A survey drone carries each battery on a wing of its hub plate, held down by two straps. Design the piece between battery and plate. Origin: its centre, on the plate's top; y runs along the battery.
- Battery: 59 × 176 × 82 mm, 1.9 kg, on a 2 mm foam pad. It may swell by 1.5 mm a side. Beyond y = 32 it wears a cap 62 mm wide, which starts 6 mm above its base. It is changed after each flight, from above.
- Plate: 3 mm aluminium with M3 threads at (±24, ±40). Its edges lie at x = ±30.8 and y = ±51; beyond the inboard one each strap has its own slot, 5 mm wide and 6 mm longer than the strap is wide. A window, 36 mm along x and 56 mm along y, is centred 2 mm outboard of the origin.
- Straps, 1.2 mm thick, go round battery and plate: 38 mm wide at y = 8, and 10 mm wide at y = −35. The sheet's edges must not chafe them.
- Load: 56 N down at peak lift with no payload; the battery must not slide fore and aft.
- Made 60 times a year.

Strap guards below the floor and end stops above it would need a costly mould. At 60 a year I print the tray in PA12 powder, in one piece.

The pocket is 62 by 179 mm, the battery plus 1.5 mm a side. Its 2 mm walls stand 10 mm high, with a 1.2 mm chamfer to lead the battery in. Two stops at the ends, 28 mm wide and 4 mm thick, rise to 24 mm. Fore and aft the straps hold the battery by friction. Drawn to 20 N each, they press it down with 4 × 20 = 80 N; at a cautious friction of 0.3 on the foam that holds 24 N, more than the battery's weight of 19 N, should the drone be stood on its nose. If it slips all the same, the stops catch it after the 1.5 mm left for swelling; their sloped tops guide it down.

Where each strap passes, the side wall runs on down past the plate's edge and ends 1 mm below its underside in a full round. The strap bends over nylon there and never touches the sheet. The guards are 2 mm thick and stand 0.2 mm off the plate, which leaves 2.8 mm of the inboard slot for the strap.

The floor is 3 mm, enough to sink the M3 heads under the pad. Three windows lighten it.

CAD program (CadQuery, mm):

```python
"""Battery tray."""

import cadquery as cq

CLEAR = {3: 3.4, 4: 4.5, 5: 5.5}
SUNK_HEAD = {3: (6.72, 1.86, 2), 4: (8.96, 2.48, 2.5)}
PLATE_T = 3
LOWER_Z = 357
FLOOR_Z = LOWER_Z + PLATE_T
WING_WINDOW = (149, 36, 56)  # the plate's window: centre from the hub's middle, size along x and y; the tray's middle window has the same size
PACK = (59, 176, 82)
PACK_Z = 365
TRAY_WALL, TRAY_H, PAD_T, TRAY_SCREW = 2, 10, 2, (24, 40)
PACK_PLAY, TRAY_LEAD, TRAY_END = 1.5, 1.2, (28, 4, 24)  # room to swell, a side; lead-in; end stops wide, thick, high
TRAY_HALF = PACK[0] / 2 + PACK_PLAY + TRAY_WALL
STRAPS = ((8, 38), (-35, 10))
GUARD_DROP = 1


def at_y(y):
    """The XZ plane at that y; it faces forward."""
    return cq.Workplane("XZ", origin=(0, y, 0))


floor, pocket = PACK_Z - PAD_T - FLOOR_Z, [size + 2 * PACK_PLAY for size in PACK[:2]]
end, drop = pocket[1] / 2, -PLATE_T - GUARD_DROP
stop = [(end, 0), (end + TRAY_END[1], 0), (end + TRAY_END[1], TRAY_END[2]), (end + TRAY_END[1] - 1, TRAY_END[2]), (end, TRAY_END[2] - 5)]

part = (
    cq.Workplane("XY")
    .rect(2 * TRAY_HALF, pocket[1] + 2 * TRAY_WALL)
    .extrude(TRAY_H)
    .edges("|Z")
    .fillet(TRAY_WALL)
    .cut(cq.Workplane("XY", origin=(0, 0, floor)).rect(*pocket).extrude(TRAY_H))
)
rim = cq.selectors.BoxSelector(
    (-pocket[0] / 2 - 1, -end - 1, TRAY_H - 1),
    (pocket[0] / 2 + 1, end + 1, TRAY_H + 1),
    boundingbox=True,
)
part = part.edges(rim).chamfer(TRAY_LEAD)

for side in (1, -1):
    part = part.union(
        cq.Workplane("YZ")
        .polyline([(side * y, z) for y, z in stop])
        .close()
        .extrude(TRAY_END[0] / 2, both=True)
    )
    for y, width in STRAPS:
        part = part.union(
            at_y(y)
            .pushPoints([(side * (TRAY_HALF - TRAY_WALL / 2), 0)])
            .slot2D(-2 * drop, TRAY_WALL, 90)
            .extrude(width / 2 + 0.5, both=True)
        )

windows = (
    cq.Workplane("XY")
    .rect(*WING_WINDOW[1:])
    .pushPoints([(0, 66), (0, -66)])
    .rect(40, 28)
    .extrude(floor)
    .edges("|Z")
    .fillet(6)
)
part = part.cut(windows)

result = (
    part.copyWorkplane(cq.Workplane("XY", origin=(0, 0, floor)))
    .rect(2 * TRAY_SCREW[0], 2 * TRAY_SCREW[1], forConstruction=True)
    .vertices()
    .cskHole(CLEAR[3], SUNK_HEAD[3][0], 90, depth=floor)
)
```
